A cylindrical sonar of 101.6 mm diameter and up to 5 kg rests in this saddle on a tilting arm, and is held from above by a half-round clamp. Measured from the sonar's axis, the arm's flat top lies 62.6 mm below; it is 44 mm wide along the axis and has holes for two M6 screws from below, 30 mm to either side. The clamp's two M4 screws come down 57 mm to either side. It works in sea water to 500 m, tilted up to 80° each way, and must not mark the sonar's housing. The yearly need is 20.

The saddle must hold a round body firmly and bolt down to a flat arm. It is milled from 6061-T6 as a block of 127 × 62 mm, 34 mm long along the sonar, which lies well within the arm's width. At 20 a year the profile is simply cut round on the mill.

The bore has the sonar's own radius, 50.8 mm, so the load spreads over nearly half its girth. The upper faces stop 0.5 mm short of the sonar's axis. That leaves a gap for the clamp to close, so the screws squeeze the sonar and not the two faces.

Beneath the bore 11.8 mm of metal is left at the thinnest point. The M6 threads stand 30 mm out, where there is over 21 mm, and are 10 mm deep. The M4 threads run 9 mm deep down the middle of the 12.7 mm side walls. The profile's edges have a 2 mm radius on both faces, to be kind to the housing and the anodised layer. Left sharp, the two long edges where the bore meets the upper faces would lie against the housing almost at its widest, where they could scratch it as it is lowered in. They have a 3 mm radius, cut with the profile. That is more than the faces' 2 mm, which so runs round them without a crease, and it leaves 1.3 mm of flat beside the M4 threads.

CAD program (CadQuery, mm):

```python
"""Sonar saddle."""

import cadquery as cq

ARM_T = 7.94
ARM_RISE = 56
SADDLE_SCREW = 30
HEAD_RISE = 126.5
BEAM_R = 50.8
CLAMP_R = 63.5
CLAMP_W = 34
CLAMP_SCREW = 57
CLAMP_GAP = 0.5
CLAMP_EDGE = 2
LIP_R = 3  # larger than CLAMP_EDGE, which runs round it
PITCH = {2: 0.4, 3: 0.5, 4: 0.7, 5: 0.8, 6: 1, 8: 1.25, 12: 1.5, 16: 1.5}
SIDES = (-1, 1)
DOWN = (0, 0, -1)


def tapped(part, plane, points, m, depth):
    """A blind thread, drilled two pitches deeper."""
    return (
        part.copyWorkplane(cq.Workplane(plane))
        .pushPoints(points)
        .hole(m, depth)
        .pushPoints(points)
        .hole(round(m - PITCH[m] + 0.01, 1), depth + 2 * PITCH[m])
    )


ARM_TOP = ARM_RISE + ARM_T


def make_sonar_saddle():
    """About the sonar's axis."""
    low = ARM_TOP - HEAD_RISE
    lips = [cq.selectors.NearestToPointSelector((0, k * BEAM_R, -CLAMP_GAP)) for k in SIDES]
    saddle = (
        cq.Workplane("XY", origin=(0, 0, low))
        .box(CLAMP_W, 2 * CLAMP_R, -CLAMP_GAP - low, centered=(True, True, False))
        .edges("|X and <Z")
        .fillet(3)
        .cut(cq.Workplane("YZ").circle(BEAM_R).extrude(CLAMP_W, both=True))
        .edges(lips[0] + lips[1])  # the bore's long edges, against the housing
        .fillet(LIP_R)
        .faces("<X or >X")
        .edges()
        .fillet(CLAMP_EDGE)
    )
    top = cq.Plane(origin=(0, 0, -CLAMP_GAP), xDir=(1, 0, 0), normal=(0, 0, 1))
    bottom = cq.Plane(origin=(0, 0, low), xDir=(1, 0, 0), normal=DOWN)
    saddle = tapped(saddle, top, [(0, k * CLAMP_SCREW) for k in SIDES], 4, 9)
    saddle = tapped(saddle, bottom, [(0, k * SADDLE_SCREW) for k in SIDES], 6, 10)
    return saddle


result = make_sonar_saddle()
```
